Design the outer skin of a greeting robot's head: smooth, teal, without a visible joint. Datum: the pan axis at the underside of the chin; x is ahead.
- The head turns ±63 degrees in a saddle between the shoulders. The saddle's floor is 5 below the chin. Its sides stand 117 from the axis at the floor and lean out 14 degrees, up to height 85.
- A metal frame inside and a hub on top of it clamp the floor by four M4 screws from below, on a 46 circle. The hub's 36 pilot passes through. A 3 mm dowel stands at x -23.
- The face is a dark window 3 thick, from height 24 to 288 and 180 across at its widest. It is curved to radius 520 and held flush by six 5 x 3 magnets in the skin, which pull six of 4 x 1 on its back.
- Two boxed speakers, 70 x 30, stand on the floor, centred at x 18, y ±66, and speak downward. Two M3 screws from below, 60 apart along x, hold each.

A visitor may twist the head with 15 N m. 150 a year.

A closed hollow without a joint, at 150 a year, points to rotomoulding. PA6 is stiff and takes paint. The wall is 4 mm, and the edges between cheeks and skull are rounded by 20 so that powder fills them evenly. The face, neck hole and sound slots are routed open afterwards.

The head is 201 deep, 234 wide and 332 high. Its cheeks curve inward toward the chin, which lets its corners pass the saddle's sides as it turns.

The window lies in a moulded recess 3.1 deep with 1.2 of gap round it. The skull follows the 520 curve up to height 290, just past the recess's top edge, and only there bends back to the crown. If it bent back at 259, the recess would run out at about 283 and the window's top edge would stand 4 mm proud. The opening is cut 8 inside the window's outline, which leaves a ledge with six 5.05 holes for the magnets. The window's own magnets reach 1 into these holes. Nylon swells by up to 0.8 % with moisture, which moves the outermost holes by 125 x 0.008 = 1.0. Holes of 5.05 throughout would give the window's magnets only 0.5 of play, and they would bind. So the outer 1 mm of each hole is 6.2 wide, which gives them (6.2 - 4) / 2 = 1.1.

The flat floor has a 36.5 hole for the pilot, four 4.5 holes and a 3.2 dowel hole. If the screws alone took the twist, each would press with 15,000 / 23 / 4 = 163 N, or 10 MPa on the nylon. Three slots, 44 x 4, lie under each speaker, out of sight below the chin.

The part in build123d (millimetres):

```python
"""Head shell. Z = 0 is the ground, 1161 below the underside of the chin; x and y start at the pan axis."""

import functools
import math
from build123d import *

HEAD_WALL = 4
HEAD_Z, HEAD_HALF, HEAD_EDGE, CHIN_EDGE, CHEEK_R, CHEEK_Z = 1161, 117, 20, 6, 740, 1335
FACE_X, FACE_Z, FACE_R = 95, 1320, 520
BROW_Z, SKULL_LINE = 1451, [(25, 1493), (-32, 1486), (-106, 1385), (-97, 1310), (-77, 1271), (-64, 1244)]  # the face's curve runs on past the window's recess
WINDOW_SIDE = [(62, 1185), (90, 1345), (79, 1449)]
WINDOW_R, WINDOW_T, WINDOW_LEDGE, WINDOW_GAP = 17, 3, 8, 1.2
WINDOW_MAGNETS, WINDOW_MAGNET_IN = (0.14, 0.5, 0.86), 3.5  # shares of each side, and how far in from it
MAGNET_HOLE, MAGNET_MOUTH = 5.05, (6.2, 1)  # the mouth, across and deep, gives the window's magnets room as the nylon swells
WINDOW_LIFT = 0.1
SPEAKER_AT = (18, 66)
SPEAKER_BOLTS = 60
SPEAKER_HOLE = 3.6
SOUND_SLOT, SOUND_PITCH = (44, 4), 7  # they speak through these and out of the gap under the chin
FLANGE_PCD = 46
DOWEL_HOLE = 3.2
HUB_PILOT = 36
SPIGOT_HOLE = HUB_PILOT + 0.5
CLEARANCE = {3: 3.4, 4: 4.5, 5: 5.5, 6: 6.6}


def grid(across, along, at=(0, 0)):
    """The four corners of a bolt pattern."""
    return [(at[0] + i * across / 2, at[1] + j * along / 2) for i in (1, -1) for j in (1, -1)]


def polar(radius, angle):
    return radius * math.cos(math.radians(angle)), radius * math.sin(math.radians(angle))


def bolt_circle(pcd, start=45):
    return [polar(pcd / 2, start + 90 * k) for k in range(4)]


def pair(x, y):
    return [(x, y), (x, -y)]


DOWEL_AT = (-FLANGE_PCD / 2, 0)
SPEAKER_HOLES = grid(SPEAKER_BOLTS, 2 * SPEAKER_AT[1], (SPEAKER_AT[0], 0))
SOUND_SLOTS = [(x, y + k * SOUND_PITCH) for x, y in pair(*SPEAKER_AT) for k in (-1, 0, 1)]


def face_x(z):
    return FACE_X - FACE_R + math.sqrt(FACE_R**2 - (z - FACE_Z) ** 2)


def face_barrel(depth):
    """All that lies deeper than this behind the curve of the face."""
    with BuildPart() as part:
        with BuildSketch(Plane((FACE_X - FACE_R, 0, FACE_Z), x_dir=(-1, 0, 0), z_dir=(0, 1, 0))):
            Circle(FACE_R - depth)
        extrude(amount=2 * HEAD_HALF, both=True)
    return part.part


def window_outline(grow=0):
    with BuildSketch(Plane.YZ) as sketch:
        with BuildLine():
            left = ThreePointArc(*WINDOW_SIDE)
            right = ThreePointArc(*[(-y, z) for y, z in WINDOW_SIDE])
            Line(left @ 0, right @ 0)
            Line(left @ 1, right @ 1)
        make_face()
        fillet(sketch.vertices(), WINDOW_R)
        if grow:
            offset(amount=grow)
    return sketch.sketch


def window_magnet_planes():
    """On the back of the window, looking outward."""
    edge, back, planes = Edge.make_three_point_arc(*WINDOW_SIDE), FACE_R - WINDOW_T, []
    for share in WINDOW_MAGNETS:
        y, z, _ = edge @ share - (edge % share).cross(Vector(0, 0, WINDOW_MAGNET_IN))
        out = Vector(math.sqrt(back**2 - (z - FACE_Z) ** 2), 0, z - FACE_Z)
        planes += [Plane(Vector(FACE_X - FACE_R, side * y, FACE_Z) + out, x_dir=(0, 1, 0), z_dir=out) for side in (1, -1)]
    return planes


def window_recess(grow):
    with BuildPart() as part:
        extrude(window_outline(WINDOW_GAP + grow), amount=FACE_X + 20, dir=(1, 0, 0))
        add(face_barrel(WINDOW_T + WINDOW_LIFT + grow), mode=Mode.SUBTRACT)
        if grow:
            fillet(part.faces().sort_by(Axis.X)[0].edges(), grow)
    return part.part


@functools.cache
def head_form(inset):
    """The head as moulded: its outside at inset 0, the room within at one wall."""
    low = HEAD_Z - 20
    with BuildPart() as part:
        with BuildSketch(Plane.XZ):
            with BuildLine():
                curve = ThreePointArc(*((face_x(z), z) for z in (low, FACE_Z, BROW_Z)))
                for point in SKULL_LINE:
                    curve = TangentArc(curve @ 1, point, tangent=curve % 1)
                nape = Line(curve @ 1, curve @ 1 + (curve % 1) * (SKULL_LINE[-1][1] - low))
                Line(nape @ 1, (face_x(low), low))
            make_face()
            if inset:
                offset(amount=-inset)
        extrude(amount=HEAD_HALF + 5, both=True)
        for side in (-1, 1):
            with Locations((0, side * (HEAD_HALF - CHEEK_R), CHEEK_Z)):
                Sphere(CHEEK_R - inset, mode=Mode.INTERSECT)
        fillet([e for e in part.faces().filter_by(GeomType.SPHERE).edges() if e.center().Z > HEAD_Z], HEAD_EDGE - inset)
        split(bisect_by=Plane.XY.offset(HEAD_Z + inset))
        fillet(part.faces().sort_by(Axis.Z)[0].edges(), CHIN_EDGE - inset)
        add(window_recess(inset), mode=Mode.SUBTRACT)
    return part.part


with BuildPart() as part:
    add(head_form(0))
    add(head_form(HEAD_WALL), mode=Mode.SUBTRACT)
    extrude(window_outline(-WINDOW_LEDGE), amount=FACE_X + 20, dir=(1, 0, 0), mode=Mode.SUBTRACT)
    with BuildSketch(Plane.XY.offset(HEAD_Z)):
        Circle(SPIGOT_HOLE / 2)
        with Locations(bolt_circle(FLANGE_PCD)):
            Circle(CLEARANCE[4] / 2)
        with Locations(DOWEL_AT):
            Circle(DOWEL_HOLE / 2)
        with Locations(SPEAKER_HOLES):
            Circle(SPEAKER_HOLE / 2)
        with Locations(SOUND_SLOTS):
            SlotOverall(*SOUND_SLOT)
    with BuildSketch(*window_magnet_planes()):
        Circle(MAGNET_HOLE / 2)
    extrude(amount=HEAD_WALL + 1, both=True, mode=Mode.SUBTRACT)
    with BuildSketch(*window_magnet_planes()):
        Circle(MAGNET_MOUTH[0] / 2)
    extrude(amount=WINDOW_LIFT + MAGNET_MOUTH[1], both=True, mode=Mode.SUBTRACT)

result = part.part
```
